This panel carries the controls of a welding robot cart. Positions are in mm from its centre, x right and y up, seen from the front.

- Two posts behind it have M6 threads at x ±200, y ±190.
- Room, also for putting it in: x ±235, y −226 to +242.
- Controller: four M4 on 205 x 140 around (40, 65). Power supply: four M4 on 255 x 20 around (−10, 190). Both are screwed from behind.
- Switchgear rail: M5 at (±155, −143). Earth stud: M5 at (−156, −86).
- Snap-in cable entry: opening 212 x 30, corners R4, around (−66, −58).
- Arm socket at (−125, 135): hole 22.5, with a notch 3.2 wide reaching 12.85 upward.
- A dust cover closes over the panel's edges. It is screwed to four standoffs, whose M6 studs go through the panel into the posts' threads and so hold the panel too. Cover, filters and standoffs weigh about 4 kg.
- Load about 8 kg, with 2 g bumps.
- 200 a year.

Every feature is a hole or cut-out in one plane, so a flat laser-cut sheet of S235 does the job in one operation. I make it 440 x 440 x 3 with 5 mm corners. That passes the 470 x 468 opening and leaves room for a cover's lip all round. Flat edges without folds let the cover lap straight over them.

The blank weighs about 4.6 kg. With 8 kg of equipment at 3 g, the four M6 studs of the cover's standoffs share roughly 370 N, and about 120 N more from the cover, which is little for them.

The post holes are 7.5 mm for M6, because the posts are welded and their threads will not sit exactly. The M4 holes are 4.8 mm for the same kind of slack with bought cases. The socket's notch is cut with its hole and keeps the socket from turning when its plug is screwed on.

CAD program (build123d, mm):

```python
"""Gear plate. Carries the controls behind the front door, toward +z"""

from math import radians, sin, tan
from build123d import *

MID_POST_X = 200
GEAR_W = 440
GEAR_H = 440
GEAR_T = 3
GEAR_SCREWS = 380
CONTROLLER_AT, CONTROLLER_SIZE, SUPPLY_AT, SUPPLY_SIZE = (40, 65), (245, 180, 90), (-10, 190), (295, 41, 127)  # the supply stands on its edge
RAIL_AT = (0, -143)
RAIL_SCREWS = 310
EARTH_STUD = (-156, -86)
ARM_SOCKET = (-125, 135)
ENTRY_AT, ENTRY_W, ENTRY_H = (-66, -58), 212, 30
PANEL_HOLE = 22.5
SWITCH_KEYS = (3.2, 12.85, (90,))
CLEAR = {2: 2.4, 2.5: 2.9, 3: 3.4, 4: 4.5, 5: 5.5, 6: 6.6, 8: 9, 10: 11}
DOWN = (Align.CENTER, Align.CENTER, Align.MAX)


def edges_through(corners, closed=True):
    """Lines through (x, y) corners. A third number rounds that corner, or chamfers it if negative."""
    points, turns = [Vector(c[0], c[1]) for c in corners], []
    for k, (p, corner) in enumerate(zip(points, corners)):
        if len(corner) == 2:
            turns.append((p, None, p))
            continue
        back, on, size = (points[k - 1] - p).normalized(), (points[(k + 1) % len(points)] - p).normalized(), corner[2]
        half = radians(back.get_angle(on)) / 2
        run = size / tan(half) if size > 0 else -size
        turns.append((p + back * run, p + (back + on).normalized() * size * (1 / sin(half) - 1) if size > 0 else None, p + on * run))
    edges = []
    for (a, middle, b), after in zip(turns, [*turns[1:], turns[0] if closed else None]):
        if a != b:
            edges.append(Edge.make_line(a, b) if middle is None else Edge.make_three_point_arc(a, middle, b))
        if after and (after[0] - b).length > 1e-4:
            edges.append(Edge.make_line(b, after[0]))
    return edges


def outline(corners, plane=Plane.XY):
    """A sketch through corners, facing the way of its plane."""
    face = Face(Wire(edges_through(corners)))
    return plane * (face if face.normal_at().Z > 0 else -face)


def half_section(*corners):
    """The sketch of a turned piece, through (diameter, z) corners."""
    return outline([(d / 2, *rest) for d, *rest in corners], Plane.XZ)


def polar(d, angles, z=0):
    return [Rot(Z=a) * Pos(d / 2, 0, z) for a in angles]


def corners_of(size, at=(0, 0), z=0):
    return [Pos(at[0] + i * size[0] / 2, at[1] + k * size[1] / 2, z) for k in (-1, 1) for i in (-1, 1)]


class Bore(BasePartObject):
    """A hole down from each place, through (diameter, depth) corners."""

    def __init__(self, *corners, above=0):
        rim = [(0, above), (corners[0][0], above), *((d, -depth) for d, depth in corners if depth > -above)]
        rim += [(0, rim[-1][1])] if rim[-1][0] else []
        super().__init__(Solid.revolve(half_section(*rim), 360, Axis.Z), mode=Mode.SUBTRACT)


def through(d, depth, above=0):
    return Bore((d, depth), above=above)


def neck_keys(keys, t, play=0):
    """The notches of a cut-out in a sheet t thick, or, with play, the keys on a neck that stand in them"""
    width, reach, angles = keys
    with BuildPart() as blocks, Locations(*polar(2 * (reach - play), angles)):
        Box(reach - PANEL_HOLE / 2 + 1, width - play, t - play, align=(Align.MAX, Align.CENTER, Align.MAX))
    return blocks.part


def keyed_hole(keys, t):
    """A panel's cut-out, with notches against turning"""
    with BuildPart() as hole:
        Cylinder(PANEL_HOLE / 2, t, align=DOWN)
        add(neck_keys(keys, t))
    return hole.part


def box_corners(w, h, low=None):
    low = -h / 2 if low is None else low
    return [(-w / 2, low), (w / 2, low), (w / 2, low + h), (-w / 2, low + h)]


def gear_screws(z=0):
    return corners_of((2 * MID_POST_X, GEAR_SCREWS), z=z)


def unit_feet(size, at=(0, 0), z=0):
    return corners_of((size[0] - 40, max(size[1] - 40, 20)), at, z)


with BuildPart() as plate:
    extrude(outline([(x, y, 5) for x, y in box_corners(GEAR_W, GEAR_H)]), GEAR_T)
    with Locations(*gear_screws(GEAR_T)):
        through(CLEAR[6] + 0.9, GEAR_T)
    with Locations(*unit_feet(CONTROLLER_SIZE, CONTROLLER_AT, GEAR_T), *unit_feet(SUPPLY_SIZE, SUPPLY_AT, GEAR_T)):
        through(CLEAR[4] + 0.3, GEAR_T)
    with Locations(*((x, RAIL_AT[1], GEAR_T) for x in (-RAIL_SCREWS / 2, RAIL_SCREWS / 2)), (*EARTH_STUD, GEAR_T)):
        through(CLEAR[5], GEAR_T)
    with Locations((*ARM_SOCKET, GEAR_T)):
        add(keyed_hole(SWITCH_KEYS, GEAR_T), mode=Mode.SUBTRACT)
    with BuildSketch(), Locations(ENTRY_AT):
        RectangleRounded(ENTRY_W, ENTRY_H, 4)
    extrude(amount=GEAR_T, mode=Mode.SUBTRACT)

result = plate.part
```
